Two of these plates, one on each side, carry a powered prosthetic elbow on the upper arm; 200 are needed a year. Take the elbow axis and the plate's inner face as datum. A bearing with an outer ring of 65 × 7 mm enters from the inner face. From the outer face, a drive disc with a 61 mm spigot is held by six M3 screws on a 72 mm circle; through it one plate receives up to 54 N m. Seen from the outer face, a 6 mm stop dowel stands 11 mm to the left of the axis and 38.5 mm below it. The base lies 78 mm below the axis and is held by two M4 screws from underneath, 22 mm apart and 4 mm out from the inner face. Cover screws, M3, sit 48 and 70 mm below the axis, and a 2 mm cable crosses between them. Covers leave a radius of 41.6 mm round the axis.

Both sides get the same plate, turned over; the holes that one side doesn't use stay empty. That makes one programme and one drilling jig for 200 pieces. It is milled from 7075-T6 plate in two set-ups.

The thickness is 8 mm: 7 for the bearing and a 1 mm lip, which stops the ring and whose 61 mm bore centres the drive disc. The head is 80 mm across, which leaves about 2 mm between the M3 threads and the bearing's seat.

The leg is 34 mm wide and blends into the head with 10 mm radii. Its weakest section is at its root, through the stop dowel's hole. There 54 N m on about 1,090 mm³ gives 50 MPa; at the cable's 20 × 11 mm window, about 1,230 mm³ gives 44 MPa. Both are far below yield. At the foot the same moment pulls one M4 screw with about 1.8 kN, so the threads are 9.5 mm deep.

The model, in FreeCAD:

```python
"""Side plate. z = 0 is the inner face, and the leg points to -Y."""

import math
import FreeCAD as App
import Part
from FreeCAD import Vector

PITCH = {2: 0.4, 2.5: 0.45, 3: 0.5, 4: 0.7, 5: 0.8}  # ISO 261
RETAIN = 0.03
THIN_BEARING = (50, 65, 7)
CHEEK_D = 80
CHEEK_T = 8
CHEEK_LIP = 61
CHEEK_SCREWS = 72
LEG_W = 34
LEG_L = 78
LEG_SCREW_X = 11
COVER_SCREW_YS = (-48, -70)
CABLE_WINDOW_Y = -59
STOP_PIN = (6, 12)
STOP_R = 40
STOP_TURN = 286


def polar(r, degrees):
    return r * math.cos(math.radians(degrees)), r * math.sin(math.radians(degrees))


def circle_of(d, count, start=0):
    return [polar(d / 2, start + k * 360 / count) for k in range(count)]


def oblong(x0, x1, y0, y1, r, height):
    """A block standing on z = 0, with its upright edges rounded."""
    block = Part.makeBox(x1 - x0, y1 - y0, height, Vector(x0, y0, 0))
    return block.makeFillet(r, [e for e in block.Edges if e.BoundBox.ZLength > height / 2])


def drill(part, spots, way, d, depth):
    """Holes from each spot along the way."""
    return part.cut([Part.makeCylinder(d / 2, depth, Vector(*at), Vector(*way)) for at in spots])


def tap(part, spots, way, d, depth):
    """Blind threads, with the tap drill running on below them."""
    part = drill(part, spots, way, d, depth)
    return drill(part, spots, way, round(d - PITCH[d], 2), depth + 2 * PITCH[d])


def level(points, z):
    return [(x, y, z) for x, y in points]


def cheek_outline():
    """The round cheek and its leg, with radius 10 in the corners between them."""
    r, fillet = CHEEK_D / 2, 10
    x = LEG_W / 2
    # centre of the right corner's fillet
    cx = x + fillet
    cy = -math.sqrt((r + fillet) ** 2 - cx ** 2)
    # where the fillet meets the cheek, and its middle
    tx, ty = cx * r / (r + fillet), cy * r / (r + fillet)
    dx, dy = polar(fillet, (180 + math.degrees(math.atan2(-cy, -cx))) / 2)
    mx, my = cx + dx, cy + dy

    leg = Part.makePolygon([Vector(-x, cy, 0), Vector(-x, -LEG_L, 0), Vector(x, -LEG_L, 0), Vector(x, cy, 0)])
    arcs = [
        Part.Arc(Vector(x, cy, 0), Vector(mx, my, 0), Vector(tx, ty, 0)).toShape(),
        Part.Arc(Vector(tx, ty, 0), Vector(0, r, 0), Vector(-tx, ty, 0)).toShape(),
        Part.Arc(Vector(-tx, ty, 0), Vector(-mx, my, 0), Vector(-x, cy, 0)).toShape(),
    ]
    return Part.Face(Part.Wire(leg.Edges + arcs))


seat = (THIN_BEARING[1] + RETAIN) / 2
plate = cheek_outline().extrude(Vector(0, 0, CHEEK_T))
plate = plate.cut(oblong(-10, 10, CABLE_WINDOW_Y - 5.5, CABLE_WINDOW_Y + 5.5, 5, CHEEK_T))
plate = plate.cut(Part.makeCylinder(CHEEK_LIP / 2, CHEEK_T))
plate = plate.cut(Part.makeCylinder(seat, THIN_BEARING[2]))
plate = plate.cut(Part.makeCone(seat + 0.4, seat, 0.4))
plate = drill(plate, level([*circle_of(CHEEK_SCREWS, 6), *((0, y) for y in COVER_SCREW_YS)], 0), (0, 0, 1), 3, CHEEK_T)
plate = drill(plate, [(*polar(STOP_R, 180 - STOP_TURN), 0)], (0, 0, 1), STOP_PIN[0], CHEEK_T)
plate = tap(plate, [(x, -LEG_L, CHEEK_T / 2) for x in (-LEG_SCREW_X, LEG_SCREW_X)], (0, 1, 0), 4, 9.5)

result = plate
Part.show(result)
```
